- Right half of the cover round a toy tank's gun; it carries no gun load.
- Datum: the cheek's centre on the split plane; x rearward along the bore, y up, z outward. The bore points 4.5 degrees above level.
- Gun: 7.2 mm half width, y -11.2 to 16, leaving at the front, where a collar widens it to 7.8 mm half width and y -11.7. Its right side has 7.4 mm holes at (0, 0) and (26.6, 6.6), through which this shell's screw wells pass. A top rail of 9 mm half width ends at x -12. A magazine of 12 mm half width, x 13 to 50 and y -13 to 4, stays in view behind.
- Neck: a 10 mm wide stem rising from a level plate 18.2 mm below the datum.
- Left shell: 4.8 mm posts with pilots, flush with the split, at (0, 0), (26.6, 6.6) and (46.5, 10.6), for 2.2 x 9.5 mm screws.
- Cheek ring: 27 mm across with a 14.2 mm bore, its back at z 15.7, three 2 mm pegs evenly spaced at radius 10.2, one of them at the top.
- The roof takes a label, 30 x 8 mm over both halves.
- Handled by children. 100,000 a year.

The gun carries itself, so this can be a thin cover. I mould it in ABS with a 1.6 mm wall, as a dome that narrows from the split to a flat crown at z 16.2. That shape leaves a two-plate mould freely.

The floor is cut level, 0.2 mm above the neck's plate, with a notch for the stem. The front port follows the gun's section, and the lower rear is cut away to show the magazine. That leaves a long thin tail, so a rib runs under its roof. Two more ribs end 0.05 mm from the gun's side, so a squeezed shell bears on the gun.

The screw heads sit deep, at z 2, which puts 7.5 mm of each screw into the left posts. Sleeves round the wells reach 1 mm over those posts and line up the seam. The cheek ring sits in a recess 0.5 mm deep with three peg holes. The label is stuck on the plain roof, which falls only about 0.3 mm over the 4 mm that lie on this half. A 0.4 mm recess for it can't leave the mould: it would stop at z 4.4, and the roof beyond it would stand about 0.4 mm in the way of the outer mould half. I ask the left shell's designer for a plain roof too, for the same reason and so that the label crosses no step at the seam.

CAD program (build123d, mm):

```python
"""Pod right shell. It is drawn with y up, like the left one; the last line mirrors it, so that in the result y points down."""

import math
from functools import cache
from build123d import *

DRAFT = 1
FINE_DRAFT = 0.6  # ribs, bores and seats
WINDOW_DRAFT = 3.5  # the sides of a notch in a rim, beside which the mould's halves shut on each other
WALL = 1.6
THIN = 1.4
RIB = 1.2
PLAY = 0.1  # on one side
FIT = 0.2  # across a moulded spigot in its seat
LEAD_IN = 0.3
CORNER_R = 0.75  # inside, between two walls
ROOT_R = 0.4  # at the foot of a rib or boss
DOME_CURVE = [(0, 0), (0.06, 0.5), (0.42, 0.94), (1, 1)]  # from rim to crown of a rounded shell: shares of the way in and of the height
PILOT_D = 1.75  # at the mouth
CLEAR_D = 2.5
HEAD_ROOM_D = 4.7
BOSS_D = 4.8
WELL_D = 7  # the tube round a sunk screw head
CAP_PEG_D = 2
CHEEK_Z = 73.2
ELEVATION = 4.5
NECK_Z = (51, 55)
STEM = (10, 67)  # length and top of the neck's stem
GUN_W = 7.2
GUN_TOP = 16
GUN_BOTTOM = -11.2
RAIL = (-35, -12, 10.6, 9)  # front, rear, bottom, half width
BREECH_X = 31.5
POD_W = 16.2
POD_ROWS = [((-21, 0), (-14.9, 0)), ((-20.2, 9.5), (-13, 7.4)), ((-15, 16.2), (-8.2, 12.4)), ((-3, 18.9), (-1, 14.8)), ((14, 19.5), (12, 14.6)), ((32, 19.1), (28, 14)),
            ((50, 18.2), (42, 11.8)), ((66, 15), (52, 9)), ((68, -2), (52, 0)), ((44, -17), (32, -10)), ((18, -19.5), (12, -13.6)), ((0, -20), (0, -15)),
            ((-13, -18.2), (-8.2, -12.4)), ((-19.8, -10), (-13, -7.4))]
POD_CUT = [(57, 22), (57, 15.4), (35.4, 13.6), (33.4, 12.8), (32.5, 10.8), (33, 2.4), (9.8, -17), (9.8, -26), (70, -26), (70, 22)]
POD_FLOOR_END_X = 10.5  # at the split
TAIL_LAND = [(44, 14.2), (57, 9.6)]  # x, z: blunts the tail's side edge to a land of 0.7
PORT_LAND_X = -13.1  # blunts the roof where it runs out on the rail
TAIL_RIB = [(-11.4, 13), (33, 13), (47, 13.6), (47, 15.8), (33, 14.7), (-11.4, 14.7)]
GUN_RIBS = [(-11.5, -9, 14), (11, 2.5, 14)]  # x, from y, to y
POD_SCREWS = [(0, 0), (26.6, 6.6), (46.5, 10.6)]
POD_SEAT = 2
DIMPLES = (25.9, 10.6, 2.3)  # middle of the two full rows, pitch
DIMPLE_ROWS = (4, 4, 1)
CHEEK_R = (7.1, 13.5)
CHEEK_SEAT_Z = 15.7
CHEEK_BOSS_Z = 18.2
CHEEK_PEG_R = 10.2


def lean(height, degrees=DRAFT):
    return abs(height) * math.tan(math.radians(degrees))


def cut(*tools):
    add(tools, mode=Mode.SUBTRACT)


def box_outline(x0, x1, y0, y1):
    return [(x0, y0), (x1, y0), (x1, y1), (x0, y1)]


def inset(points, by):
    """The polygon moved inward."""
    corners = [Vector(p) for p in points]
    turn = math.copysign(1, sum(a.cross(b).Z for a, b in zip(corners, corners[1:] + corners[:1])))
    moved = []
    for a, b, c in zip(corners[-1:] + corners[:-1], corners, corners[1:] + corners[:1]):
        u, v = (b - a).normalized(), (c - b).normalized()
        step = Vector(-u.Y - v.Y, u.X + v.X) * (turn * by / (1 + u.dot(v)))
        moved.append((b.X + step.X, b.Y + step.Y))
    return moved


def prism(points, z0, z1, draft=DRAFT):
    """The polygon at z0 drawn out to z1, narrowing by the draft; a negative draft widens."""
    foot = [(*p, z0) for p in points]
    head = [(*p, z1) for p in inset(points, lean(z1 - z0, draft))]
    sides = [[foot[k - 1], foot[k], head[k], head[k - 1]] for k in range(len(points))]
    return Solid(Shell([Face(Wire.make_polygon(face)) for face in (foot, head, *sides)]))


def slab(x0, x1, y0, y1, z0, z1, draft=FINE_DRAFT):
    return prism(box_outline(x0, x1, y0, y1), z0, z1, draft)


def turned(profile, at=(0, 0)):
    """A solid of revolution about z from its (radius, z) corners."""
    return Pos(*at) * Solid.revolve(Face(Wire.make_polygon([(r, 0, z) for r, z in profile])), 360, Axis.Z)


def peg(d, z0, z1, at=(0, 0), draft=FINE_DRAFT):
    """A round of diameter d at z0 that narrows towards z1; a negative draft widens."""
    return turned([(0, z0), (d / 2, z0), (d / 2 - lean(z1 - z0, draft), z1), (0, z1)], at)


def bore(d, mouth, floor, at=(0, 0), draft=0.0):
    """A hole with a lead-in at its mouth; d is its size at the floor."""
    way, wide = math.copysign(LEAD_IN, floor - mouth), d / 2 + lean(floor - mouth, draft)
    return turned([(0, mouth), (wide + LEAD_IN, mouth), (wide, mouth + way), (d / 2, floor), (0, floor)], at)


def pilot(mouth, floor, at=(0, 0)):
    """The cored hole for a self-tapping screw."""
    return bore(PILOT_D - 2 * lean(floor - mouth, FINE_DRAFT), mouth, floor, at, FINE_DRAFT)


def inside_corners(part, where=lambda middle: True):
    """Its inside edges that are sharper than 30 degrees; where chooses among them by their middles."""
    normals = {}
    for face in part.faces():
        for edge in face.edges().filter_by(lambda edge: where(edge.center())):
            normals.setdefault(edge, []).append(face.normal_at(edge.center()))
    steps = {edge: pair[0] - pair[-1] for edge, pair in normals.items()}
    return ShapeList(edge for edge, step in steps.items() if step.length > 0.5 and part.is_inside(edge.center() + step * 0.02))


def roots(part, places, d):
    """The inside edges round the feet of the bosses of diameter d."""
    return inside_corners(part, lambda middle: any(abs(math.dist((middle.X, middle.Y), at) - d / 2) < ROOT_R for at in places))


def rib(x0, x1, y0, y1, top, floor):
    """A rib of that size at its top, with draft and a fillet round its foot."""
    sole = prism(inset(box_outline(x0, x1, y0, y1), -CORNER_R), floor, floor - math.copysign(PLAY, top - floor), 0)
    body = slab(x0, x1, y0, y1, top, floor, -FINE_DRAFT) + sole
    return body.fillet(ROOT_R, inside_corners(body))


def faceted(facets, inside, shrink=0.0, radius=0.0):
    """The convex body round the point inside. Each facet is three points; shrink moves all facets in, radius rounds the edges."""
    body = Solid.make_box(500, 500, 500, Plane((-250, -250, -250)))
    for facet in facets:
        a, b, c = map(Vector, facet)
        normal = (b - a).cross(c - a).normalized()
        normal *= -math.copysign(1, normal.dot(Vector(inside) - a))
        body = body.split(Plane(a - normal * (shrink + radius), z_dir=normal), Keep.BOTTOM)
    return body.offset_3d([], radius).solid() if radius else body


def across(a, b):
    """The facet along y through two (x, z) points."""
    return (a[0], 0, a[1]), (b[0], 0, b[1]), (a[0], 1, a[1])


def smooth_loop(points, steps):
    """The control points of the cubic arcs of a smooth closed curve; arc k ends at point k."""
    p = [Vector(point) for point in points]
    speeds = [(p[k] - p[k - 1]) / steps[k] for k in range(len(p))]
    slopes = [(speeds[k] * steps[k - len(p) + 1] + speeds[k - len(p) + 1] * steps[k]) / (steps[k] + steps[k - len(p) + 1]) for k in range(len(p))]
    return [(p[k - 1], p[k - 1] + slopes[k - 1] * (steps[k] / 3), p[k] - slopes[k] * (steps[k] / 3), p[k]) for k in range(len(p))]


def dome(rows, base, height, wall=0.0, curve=DOME_CURVE):
    """A smooth half shell's body: its outline shrinks from the rim, at base, to the flat crown. With wall: the room inside, open at the base."""
    steps = [math.dist(rows[k - 1][0], rows[k][0]) ** 0.5 for k in range(len(rows))]
    rim, crown = smooth_loop(inset([r for r, _ in rows], wall), steps), smooth_loop([c for _, c in rows], steps)
    low, top = base - math.copysign(bool(wall), height), base + height - math.copysign(wall, height)
    nets = [[[r + (c - r) * share + Vector(0, 0, low + (top - low) * high) for r, c in zip(*arcs)] for share, high in curve] for arcs in zip(rim, crown)]
    ends = [Face(Wire([Edge.make_bezier(*net[k]) for net in nets])) for k in (0, -1)]
    return Solid(Shell([*ends, *map(Face.make_bezier_surface, nets)]))


def handed(shape, hand):
    return shape if hand > 0 else mirror(shape, Plane.XZ, mode=Mode.PRIVATE)


UPRIGHT = Rot(0, 0, ELEVATION)  # turns what stands upright on the deck into the gun's coordinates
POD_FLOOR_Y = NECK_Z[1] + FIT - CHEEK_Z
YOKE_W = GUN_W - THIN - 0.05  # half the width of the neck's head, which the gun's halves are screwed to


def gun_section(x, top, bottom, wide, bevel):
    """Half the barrel's section: bevelled above, round below."""
    def at(y, z):
        return x, y, z
    round_from = min(bottom + wide, top - bevel - 0.5)
    shoulder = [at(bottom, 0), at(top, 0), at(top - lean(wide - bevel, 1.5), wide - bevel), at(top - bevel, wide), at(round_from, wide)]
    belly = Edge.make_three_point_arc(shoulder[-1], at(round_from - 0.68 * (round_from - bottom), 0.68 * wide), shoulder[0])
    return Wire([*Wire.make_polygon(shoulder, close=False).edges(), belly])


def gun_run(x0, x1, top, bottom, wide, bevel):
    """A length of that section, with draft on both ends."""
    return Solid.extrude(Face(gun_section(x0 - 1, top, bottom, wide, bevel)), (x1 - x0 + 2, 0, 0)) & slab(x0, x1, -30, 30, 0, 15, DRAFT)


def rail_run(x0, x1, grow=0.0):
    _, _, bottom, wide = RAIL
    section = [(bottom - grow, 0), (GUN_TOP + grow, 0), (GUN_TOP + grow - 0.2, wide - 1.7 + grow / 2), (GUN_TOP - 1.7 + grow / 2, wide + grow), (bottom + 1.4, wide + grow), (bottom + 0.2 - grow, wide - 0.6 + grow)]
    return (Plane.YZ * prism(section, x0 - 1, x1 + 1, 0)) & slab(x0, x1, -30, 30, 0, 15, 8)


def screw_post(at, roof, seat, heads, draft=-FINE_DRAFT):
    """A boss with its pilot hole, or on the screws' side a well whose rim centres that boss."""
    if not heads:
        return peg(BOSS_D, 0, roof, at, draft), [pilot(0, roof - 0.8, at)]
    return peg(WELL_D, -1, roof, at, draft), [peg(HEAD_ROOM_D, seat, 20, at, -FINE_DRAFT), peg(CLEAR_D, 0, seat, at, 0), bore(BOSS_D + FIT, -1, 0, at)]


def under_pod(rise=0.0):
    """All that lies below the pod's flat floor."""
    return UPRIGHT * slab(-40, 40, -40, POD_FLOOR_Y + rise - lean(2), -2, 25, -DRAFT)


def pod_openings():
    """The cut-away tail, the port for the barrel and the notch for the neck."""
    port = [gun_run(-26, -6, GUN_TOP + PLAY, GUN_BOTTOM - 0.6, GUN_W + 0.75, 1.8), rail_run(-26, RAIL[1] + 0.4, 0.15), slab(-26, PORT_LAND_X, GUN_TOP - 1, GUN_TOP + 2, 0, GUN_W)]
    notch = UPRIGHT * slab(-STEM[0] / 2 - 0.6, STEM[0] / 2 + 0.6, POD_FLOOR_Y - 1, POD_FLOOR_Y + 3, 0, YOKE_W + 0.3, WINDOW_DRAFT)
    behind_floor = faceted([across((POD_FLOOR_END_X, 0), (POD_FLOOR_END_X + lean(1, WINDOW_DRAFT), 1))], (BREECH_X, 0, 0))
    return [prism(POD_CUT, 0, POD_W + 3) & behind_floor, *port, notch]


def cheek_boss(wall=0.0):
    r, top = CHEEK_R[0] - PLAY - wall, CHEEK_BOSS_Z - wall
    return turned([(0, 14), (r, 14), (r - 0.1, top - 0.7), (r - 0.8, top), (0, top)])


@cache
def pod_shell():
    with BuildPart() as room:
        add(dome(POD_ROWS, 0, POD_W, WALL))
        cut(under_pod(WALL), slab(49, 70, -30, 30, -2, 20, -DRAFT))
        add(cheek_boss(WALL + 0.2))
    with BuildPart() as lines:  # panel lines
        add([slab(-24, -12, 6.2, 6.8, 7, 18, -3), slab(2, 30, 13.3, 13.9, 9, 18, -3)])
        cut(dome(POD_ROWS, 0, POD_W, 0.3))
    with BuildPart() as pod:
        add(dome(POD_ROWS, 0, POD_W))
        cut(under_pod(), lines.part)
        cut(peg(2 * CHEEK_R[1] + 2 * PLAY, CHEEK_SEAT_Z, POD_W + 1, draft=-50))
        add(cheek_boss())
        cut(room.part)
        beside_gun = [(-12, GUN_W + 0.3), (BREECH_X, GUN_W + 0.3), (BREECH_X + 4, GUN_W - 0.8), (POD_SCREWS[2][0], 1.1), (50, 1.1), (50, POD_W), (-12, POD_W)]
        add(prism(TAIL_RIB, 0, POD_W, -FINE_DRAFT) & (Plane.XZ * prism(beside_gun, -20, 0, 0)) & dome(POD_ROWS, 0, POD_W, WALL / 2))  # stiffens the tail
        cut(*pod_openings())
        add(faceted([across(*TAIL_LAND)], (0, 0, 0)), mode=Mode.INTERSECT)
        for x, y0, y1 in GUN_RIBS:  # bear on the gun's side
            add(rib(x, x + RIB, y0, y1, GUN_W + 0.05, POD_W - WALL) & dome(POD_ROWS, 0, POD_W, WALL / 2))
        x, y, pitch = DIMPLES
        with Locations([(x + (column - 1.5) * pitch, y - (row - 0.5) * pitch) for row, count in enumerate(DIMPLE_ROWS) for column in range(count)]):
            cut(peg(1.1, POD_W + 0.1, POD_W - 0.5, draft=10))
        with PolarLocations(CHEEK_PEG_R, 3, 90):
            cut(bore(CAP_PEG_D + FIT, CHEEK_SEAT_Z, POD_W - WALL - 0.5))
    return pod.part


heads = True

x, y = POD_SCREWS[2]
with BuildPart() as pod:
    add(pod_shell())
    add(slab(x - RIB, x + RIB, y + 2, 15, 1.1, 11))  # ties the tail post to the roof
    add(slab(x - RIB, x + RIB, 14.7, 20, 1.1, POD_W, -FINE_DRAFT) & dome(POD_ROWS, 0, POD_W, WALL / 2))
    for at, roof, draft in zip(POD_SCREWS, (CHEEK_BOSS_Z - 0.8, POD_W - 0.8, 11), (-FINE_DRAFT, -FINE_DRAFT, FINE_DRAFT)):
        post, holes = screw_post(at, roof, POD_SEAT, heads, draft)
        add(post)
        cut(*holes)
    fillet(roots(pod.part, POD_SCREWS[:2], (WELL_D if heads else BOSS_D) + 0.3).sort_by(Edge.length)[-2:], ROOT_R)

result = handed(pod.part, -1 if heads else 1)
```
